This wheel turns one beater of a mains hand mixer and is also its socket and its insulation. Heights z are from the housing's underside, on the wheel's axis; mm.

- Worm: right-handed, two starts, normal module 1, 20 degree lead and pressure angles, axis at z 30, 17.3 away. Its thread is 0.4 thinner, measured along the worm, and gives all the backlash. Ratio 13.5:1.
- Sleeve: greased metal, bore 12, from z 7.5 to 25.5. Below it go a 0.5 washer and a DIN 6799 circlip, size 9.
- Beater: 5 shaft with its tip at z 42; ears 7.6 across, 1.4 thick, z -3.5 to 3.5; groove at z 36.8.
- Retaining spring: 1 mm wire hairpin, legs 4.2 apart, bow 11.9 from the axis, pushed on sideways.
- Ejector: a 3.2 pin follows the beater down to z 36.
- One part serves both sides; the two beaters stand 45 degrees apart.
- Up to 1,333 rpm; 1.7 N·m in a jam.
- Moulds can't turn a core out.
- 400,000 a year.

The beater must be insulated from the motor, so wheel and spindle are one piece of acetal, which also runs well in a greased metal sleeve.

A ratio of 13.5 on two starts means 27 teeth. They are 8 mm wide and carry 118 N in a jam. Being helical, they can't leave a straight-pull mould, so I mould a blank, ream the bore to 5.1 mm and hob the teeth. Their angle to the ear slots gives each wheel half of the 45 degrees, so one part fits both sides.

The spindle is 11.8 mm across with a 15 mm shoulder. Blind slots at its mouth drive the ears and stop the beater; in a jam they see about 32 MPa.

Above a 2.5 mm disc, the hub is slotted on both sides so that the hairpin's legs reach the groove. A keel guides the hairpin on, until its bow meets the keel's nose.

CAD program (CadQuery, mm):

```python
"""Worm wheel."""

from math import acos, atan, cos, degrees, pi, radians, sin, tan
import cadquery as cq

PLAY = 0.2
RIB_DRAFT = 0.6
TIMING = 45
EARS, EAR_SPAN, EAR_T = [(0, 7), (-14.5, 4)], 7.6, 1.4  # z and length
GROOVE_D = 4.2
MODULE = 1
TEETH = 27
HELIX = 20
PRESSURE = 20
FACE = 8
WHEEL_R = MODULE * TEETH / cos(radians(HELIX)) / 2
FLANK_SLOPE = tan(radians(PRESSURE)) / cos(radians(HELIX))
AXIS_Z = 30
SLEEVE_BORE = 12
SLEEVE_Z = (7.5, 25.5)
WHEEL_BORE = 5.1
EAR_PLAY = 0.3
MOUTH_Z, HUB_Z, HUB_D, THRUST_D, RIM_R, DISC_T = -5, 39.5, 8.8, 15, 11.3, 2.5
CIRCLIP_D = 9
CIRCLIP_T = 1.1
CIRCLIP_GROOVE = 1.2
SHIM_T = 0.5
CIRCLIP_Z = SLEEVE_Z[0] - PLAY - SHIM_T - CIRCLIP_T
CLIP_Z = 36.9
CLIP_WIRE = 1
CLIP_BOW = 9.8
CLIP_SLOT = 1.5
KEEL_W = 3.4


def turned(*outline):
    """A solid of revolution about z, from its (r, z) corners."""
    return cq.Workplane("XZ").polyline(outline).close().revolve(360, (0, 0, 0), (0, 1, 0))


def polar(r, angle):
    return r * cos(radians(angle)), r * sin(radians(angle))


def clip_slots(length=HUB_D):
    """A slot in each side of the hub lets the retaining spring into the bore."""
    return (
        cq.Workplane("XY", origin=(0, -HUB_D / 2, CLIP_Z))
        .rarray(2 * CLIP_SLOT + HUB_D / 2, 1, 2, 1)
        .box(HUB_D / 2, length, CLIP_WIRE + 2 * PLAY, centered=(True, False, True))
    )


def wheel_socket():
    """The cored socket for the beater, with reaming stock, a lead-in and the blind slots that drive its ears."""
    r, (z, length) = WHEEL_BORE / 2, EARS[0]
    core = turned((0, MOUTH_Z), (r + 0.7, MOUTH_Z), (r - 0.2, MOUTH_Z + 0.9), (r - 0.6, HUB_Z), (0, HUB_Z))
    ear = cq.Sketch().rect(EAR_SPAN + EAR_PLAY, EAR_T + EAR_PLAY).vertices().fillet(0.4)
    slots = (
        cq.Workplane("YX", origin=(0, 0, z + length / 2))
        .placeSketch(ear)
        .extrude(z + length / 2 - MOUTH_Z, taper=-RIB_DRAFT)
    )
    return core.union(slots)


def wheel_blank():
    spindle, groove, tip, hub = (SLEEVE_BORE - PLAY) / 2, CIRCLIP_D / 2, WHEEL_R + MODULE, HUB_D / 2
    low, top, groove_top = AXIS_Z - FACE / 2, AXIS_Z + FACE / 2, CIRCLIP_Z + CIRCLIP_GROOVE
    disc = low + DISC_T
    blank = (
        turned((0, MOUTH_Z), (spindle, MOUTH_Z), (spindle, CIRCLIP_Z), (groove, CIRCLIP_Z), (groove, groove_top), (spindle, groove_top),
               (spindle, SLEEVE_Z[1]), (THRUST_D / 2, SLEEVE_Z[1]), (THRUST_D / 2 + 0.5, low - PLAY), (tip, low), (tip, top),
               (RIM_R, top), (RIM_R - 0.1, disc), (hub + 0.1, disc), (hub - 0.05, HUB_Z), (0, HUB_Z))
        .edges("%CIRCLE")
        .filter(lambda e: abs(e.Center().z - disc) < 0.01)
        .fillet(0.8)
    )
    # the retaining spring is pushed on along this keel, until its bow meets the nose
    keel = (
        cq.Workplane("XY", origin=(0, -CLIP_BOW / 2, disc))
        .slot2D(CLIP_BOW + GROOVE_D, KEEL_W, 90)
        .extrude(CLIP_Z + 1.5 - disc, taper=RIB_DRAFT)
    )
    return blank.union(keel).cut(clip_slots()).cut(wheel_socket())


base, twist = WHEEL_R * cos(atan(FLANK_SLOPE)), degrees((FACE + 1) * tan(radians(HELIX)) / WHEEL_R)
involute = lambda r: tan(acos(base / r)) - acos(base / r)
half_gap = lambda r: degrees(pi / 2 / TEETH + involute(r) - involute(WHEEL_R))
radii = (WHEEL_R - 1.25 * MODULE, base + 0.05, WHEEL_R, WHEEL_R + MODULE + 0.1)
left, right = ([polar(r, side * half_gap(max(r, radii[1]))) for r in radii] for side in (1, -1))
cutter = (
    cq.Workplane("XY")
    .moveTo(*left[1])
    .lineTo(*left[0])
    .lineTo(*right[0])
    .lineTo(*right[1])
    .threePointArc(right[2], right[3])
    .lineTo(*left[3])
    .threePointArc(left[2], left[1])
    .close()
    .twistExtrude(FACE + 1, twist)
)

# helical teeth can't leave a mould that pulls straight, so they are hobbed
bore = cq.Workplane("XY", origin=(0, 0, MOUTH_Z)).circle(WHEEL_BORE / 2).extrude(HUB_Z - MOUTH_Z)
gaps = (
    cq.Workplane("XY", origin=(0, 0, AXIS_Z - (FACE + 1) / 2))
    .polarArray(0, (TIMING - twist) / 2, 360, TEETH)  # each wheel gives half the timing
    .eachpoint(lambda loc: cutter.val().moved(loc), True)
)
result = wheel_blank().cut(bore).cut(gaps)
```
